- Closes an oval recess over six screw heads in the hub of a yellow robot arm, flush with the hub's face, and comes off again when the screws are checked.
- The recess is as cast, not milled. Its mouth is 146 × 83 mm and 3 mm deep: end arcs of R30 and side arcs of R116 with short straights between them. Below that a ledge 3.5 mm wide runs all round, and the walls go on down to 22 mm.
- Screw heads: 24 mm across, tops 8 mm below the face. From the oval's centre they stand at (±15, 13), (±44, 4) and (±16, −20), x along the oval.
- Dust and splashes; no load but handling.
- 900 a year.

A cast recess varies by more than a rigid cap would forgive, so the cover has to give. I mould it in TPU, coloured through, which also saves painting. At 900 a year one small mould pays.

The top is 3 mm thick and fills the mouth with 0.5 mm of gap all round, resting on the ledge. An 8 mm skirt goes down inside the ledge. It is 0.2 mm oversize at its root and 0.2 mm slack at its tip, which alone may not hold in a cast wall. Ribs on the four short straights stand 1.6 mm out from it, taper toward the tip and crush against the cast wall.

The skirt is about 2.3 mm thick at its tip and 3 mm at the root, with draft on both sides for the mould. It passes the nearest screw head with some 2 mm to spare, and the top clears the heads by 5 mm.

CAD program (CadQuery, mm):

```python
"""Hub cover. An oval cap whose ribbed skirt springs into the recess over a group of screws."""

from math import atan2, cos, sin
import cadquery as cq

OVAL_X, OVAL_END_R = 105, 30  # the oval is a rhombus with rounded corners
OVAL_Y, OVAL_SIDE_R = 58, 116
OVAL_COVER_T = 3
OVAL_LEDGE, OVAL_RIB = 3.5, 1.6  # the recess's ledge, and the ribs on a cover's skirt that crush against it

NORMAL = atan2(OVAL_X, OVAL_Y)  # outward normal of the straight in the first quadrant
END_X = OVAL_X - OVAL_END_R / cos(NORMAL)  # centre of the end arc
SIDE_Y = OVAL_Y - OVAL_SIDE_R / sin(NORMAL)  # centre of the side arc


def straight(by):
    """The ends of the first quadrant's straight, on the oval further in."""
    r, side_r = OVAL_END_R - by, OVAL_SIDE_R - by
    return (
        (END_X + r * cos(NORMAL), r * sin(NORMAL)),
        (side_r * cos(NORMAL), SIDE_Y + side_r * sin(NORMAL)),
    )


def outline(by, z):
    """The oval, further in, at a height."""
    (x0, y0), (x1, y1) = straight(by)
    end = END_X + OVAL_END_R - by
    side = SIDE_Y + OVAL_SIDE_R - by
    return (
        cq.Workplane("XY", origin=(0, 0, z))
        .moveTo(x0, -y0)
        .threePointArc((end, 0), (x0, y0))
        .lineTo(x1, y1)
        .threePointArc((0, side), (-x1, y1))
        .lineTo(-x0, y0)
        .threePointArc((-end, 0), (-x0, -y0))
        .lineTo(-x1, -y1)
        .threePointArc((0, -side), (x1, -y1))
        .close()
    )


skirt = OVAL_LEDGE - 0.2
cover = outline(0.5, 0).extrude(-OVAL_COVER_T)
cover = cover.union(outline(skirt, -OVAL_COVER_T).extrude(-8, taper=3))

start, end = straight(skirt)
for sx, sy in ((1, 1), (-1, 1), (-1, -1), (1, -1)):
    for share in (0.15, 0.85):
        x = sx * (start[0] * (1 - share) + end[0] * share)
        y = sy * (start[1] * (1 - share) + end[1] * share)
        rib = cq.Solid.makeCone(
            OVAL_RIB, OVAL_RIB - 0.6, 7, cq.Vector(x, y, -OVAL_COVER_T), cq.Vector(0, 0, -1)
        )
        cover = cover.union(cq.Workplane(obj=rib))

cover = cover.cut(outline(skirt + 2.7, -OVAL_COVER_T - 8).extrude(8, taper=2))

result = cover
```
